When a handbrake is released, this small rod must lift a rubber valve 1.5 mm off the feed port at the end of the cylinder; when it is pulled, it must let the valve shut. Distances are from the port's flat seat, at rest. The return spring's thimble pulls the rod by a keyhole, 2.8 mm wide with a 4.3 mm entry, whose pulling face is 53.5 mm away; later the thimble moves up to 28 mm nearer, and a 4.5 mm hole behind it swallows the rod. A fixed spacer guides the rod in a 4.3 mm hole from 25 to 11.5 mm, and a spring of 5.2 mm inner diameter pushes on it at 7.5 mm, inside an 11 mm ring. The rubber ring, 9 mm across and 5 mm long, ends 1.5 mm from the seat. The port's mouth is 3.6 mm, and pressure presses the valve down with 910 N. Quantity: 1,500 a year, in glycol fluid.

Rubber alone would be forced into the port at 910 N, so the rod's own end has to take that load. It ends in a 5.8 mm knob that stops 0.5 mm short of the rubber's lip. The lip seals first, then the knob lands and covers the 3.6 mm mouth. Inside its small chamfer it bears on π/4 × (5.4² − 3.6²) = 12.7 mm², which is 72 MPa. The rubber ring is stretched over the knob and sits on a 4.2 mm neck.

I turn the rod from 303 stainless, which cuts well and doesn't rust in fluid that has taken up water. A 9 mm flange takes the spring and backs the rubber, and leaves 1 mm all round for the fluid.

The guided part is 4 mm in diameter. Ahead of it the stem thins to 2.5 mm to run in the keyhole's slot, and a 4 mm head, 1.5 mm long, hooks behind it.

CAD program (OpenSCAD, mm):

```openscad
// Valve rod; z runs along the bore toward the port's seat, which is at z = 88 (BORE_END). Drawn at rest.

$fn = 96;

BORE_END = 88;
THIMBLE_X = 20;
THIMBLE_L = 15;
THIMBLE_T = 0.5;
THIMBLE_END = THIMBLE_X + THIMBLE_L;
PISTON_END = THIMBLE_END - THIMBLE_T;
VALVE_STEM = 2.5;
VALVE_TAIL = 4;
TAIL_L = 1.5;
SPACER_X = 75;
WALL = 1.5;
VALVE_SPRING_L = 4;
GUIDE_X = SPACER_X - 4;
VALVE_X = SPACER_X + WALL + VALVE_SPRING_L;
VALVE_D = 9;
VALVE_T = 1;
LIFT = 1.5;
SEAL_X = VALVE_X + VALVE_T;
SEAL_L = BORE_END - LIFT - VALVE_X - VALVE_T;
SEAL_SQUEEZE = 0.5;
KNOB_NECK = 4.2;
KNOB_D = 5.8;
KNOB_X = SEAL_X + 2.5;
KNOB_END = SEAL_X + SEAL_L - SEAL_SQUEEZE;

stem = VALVE_STEM / 2;
tail = VALVE_TAIL / 2;
hook = PISTON_END;
neck = KNOB_NECK / 2;
knob = KNOB_D / 2;

module rod() {
    rotate_extrude()
        polygon([
            [0, hook - TAIL_L],
            [tail - 0.3, hook - TAIL_L],
            [tail, hook - TAIL_L + 0.3],
            [tail, hook],
            [stem, hook],
            [stem, GUIDE_X - 1],
            [tail, GUIDE_X],
            [tail, VALVE_X],
            [VALVE_D / 2, VALVE_X],
            [VALVE_D / 2, SEAL_X],
            [neck, SEAL_X],
            [neck, KNOB_X],
            [knob, KNOB_X],
            [knob, KNOB_END - 0.2],
            [knob - 0.2, KNOB_END],
            [0, KNOB_END]
        ]);
}

rod();
```
